The moving seal of an air brake chamber: it must hold 10.3 bar and push a steel plate through 57 mm, a million times, at -40 to 79 °C. Zero is the middle plane of its clamped edge.

At rest the plate presses it against a flat shell floor 32.5 mm behind zero. The plate is 126 mm across with a 10 mm edge radius. Its face is recessed 5 mm within radius 20, sloping out to the flat at radius 37. The plate moves forward into a 154 mm bore.

Two steel flanges grip the edge from radius 83.3 to 89. The gap between them is 6.0 mm at radius 84.5 and 7.4 mm at 88.5, centred on zero. A nylon ply 0.6 mm thick, dipped to bond, is supplied to lie at mid-wall out to the rim, with twelve half-round notches of 5 mm diameter in its edge. 100,000 a year.

Natural rubber stays flexible in the cold and bonds to the dipped ply. It is compression moulded on both faces of the cloth, 0.95 mm each side, for a 2.5 mm wall. The ply takes the tension, and the rubber seals and flexes. Rubber also fills the ply's edge notches and ties the two faces together.

The cup runs from radius 61.5 at the bottom to 79 at the mouth and is about 31 mm deep. Inside out, that allows about 62 mm of travel, over the 57 mm asked. Its bottom is moulded to the plate's recess, so it lies flat on the plate.

The bead is 7.5 mm thick at radius 84.5 and 9 mm at 88.5. The flanges squeeze it by 18 to 20 percent, and its wedge shape can't pull inward through the narrower gap. The wall hinges at the bead's root, so both sides are blended with R3. Flex life is to be tested.

The part in OpenSCAD (millimetres):

```openscad
/*
Diaphragm. z runs forward, toward the plate and its rod. The brief's zero, the middle plane of the clamped edge, is at z = -0.5 here.
*/

$fn = 96;
SAG = 0.04;  // of the facets along a bend
eps = 0.01;

CAP_T = 3;
HOUSING_T = 4;
FORM_R = 110;
CAP_H = 36;
RUBBER_T = 2.5;
CUP_R = 61.5;
CUP_MOUTH_R = 79;
CUP_BEND = 7;
PLY_T = 0.6;
NOTCHES = 12;
NOTCH_D = 5;
// as moulded: the flanges squeeze it by a fifth
BEAD_NECK = 7.5;
BEAD_NECK_R = 84.5;
BEAD_T = 9;
BEAD_R = 88.5;
BEAD_EDGE = 0.5;
BEAD_BLEND = 3;  // where the bead meets the wall, which hinges there at every stroke
PLATE_T = 4;
// stiffens the plate and centres the spring; the diaphragm is moulded to lie in it
DISH_R = 37;
DISH_FLAT_R = 20;
DISH_H = 5;
DISH_BEND = 5;
BEAD_Z = (CAP_T - HOUSING_T) / 2;
CUP_Z = CAP_T - CAP_H;

function unit(v) = v / norm(v);
function reversed(list) = [for (i = [len(list) - 1 : -1 : 0]) list[i]];

// The points of one corner, rounded between its neighbours.
function bent(before, corner, after, bend) =
    bend == 0 ? [corner] :
    let (
        back = unit(before - corner),
        ahead = unit(after - corner),
        half = acos(back * ahead) / 2,
        inward = unit(back + ahead),
        centre = corner + inward * bend / sin(half),
        way = sign(cross(ahead, back)),
        sweep = 180 - 2 * half,
        steps = max(2, ceil(sweep / (2 * acos(1 - SAG / bend)))),
        middle = atan2(-inward[1], -inward[0])
    )
    [for (i = [0 : steps])
        let (a = middle + way * sweep * (i / steps - 0.5))
        centre + bend * [cos(a), sin(a)]];

// An outline of (r, z, bend radius), from a sharp first corner.
function rounded(corners) =
    let (n = len(corners), points = [for (c = corners) [c[0], c[1]]])
    [for (i = [0 : n - 1])
        each bent(points[(i + n - 1) % n], points[i], points[(i + 1) % n], corners[i][2])];

// A profile of (r, z), turned about z.
module turned() {
    rotate_extrude()
        intersection() {
            children();
            translate([0, -FORM_R]) square([FORM_R, 2 * FORM_R]);
        }
}

// The diaphragm's (r, z, bend radius) from just past its axis to its rim, at a distance from the middle of its wall toward the rod.
function cup_line(aside, rim) =
    let (
        middle = CUP_Z + RUBBER_T / 2,
        under = RUBBER_T / 2 - aside,
        dish_shift = under * tan(atan2(DISH_H, DISH_R - DISH_FLAT_R) / 2),
        shift = aside * tan(atan2(BEAD_Z - middle, CUP_MOUTH_R - CUP_R) / 2)
    )
    [
        [-1, middle + aside + DISH_H, 0],
        [DISH_FLAT_R - dish_shift, middle + aside + DISH_H, DISH_BEND - under],
        [DISH_R - dish_shift, middle + aside, DISH_BEND + PLATE_T + under],
        [CUP_R - shift, middle + aside, CUP_BEND - aside],
        [CUP_MOUTH_R - shift, BEAD_Z + aside, CUP_BEND + aside],
        [rim, BEAD_Z + aside, 0]
    ];

module cup_outline(thickness, rim = BEAD_R) {
    polygon(rounded(concat(cup_line(-thickness / 2, rim), reversed(cup_line(thickness / 2, rim)))));
}

module bead_outline() {
    polygon(rounded([
        [CUP_MOUTH_R, BEAD_Z, 0],
        [BEAD_NECK_R, BEAD_Z - BEAD_NECK / 2, 0],
        [BEAD_R, BEAD_Z - BEAD_T / 2, BEAD_EDGE],
        [BEAD_R, BEAD_Z + BEAD_T / 2, BEAD_EDGE],
        [BEAD_NECK_R, BEAD_Z + BEAD_NECK / 2, 0]
    ]));
}

module moulding_outline() {
    offset(r = -BEAD_BLEND, $fn = 24) offset(delta = BEAD_BLEND) {
        cup_outline(RUBBER_T);
        bead_outline();
    }
}

// The rubber that fills the notches of the ply and ties its two sides together.
module notches(d) {
    translate([0, 0, BEAD_Z])
        linear_extrude(height = 2 * PLY_T, center = true)
            intersection() {
                circle(r = BEAD_R - eps);
                for (i = [0 : NOTCHES - 1])
                    rotate((i + 0.5) * 360 / NOTCHES)
                        translate([BEAD_R, 0])
                            circle(d = d, $fn = 32);
            }
}

union() {
    turned()
        difference() {
            moulding_outline();
            cup_outline(PLY_T, BEAD_R + 1);
        }
    notches(NOTCH_D);
}
```
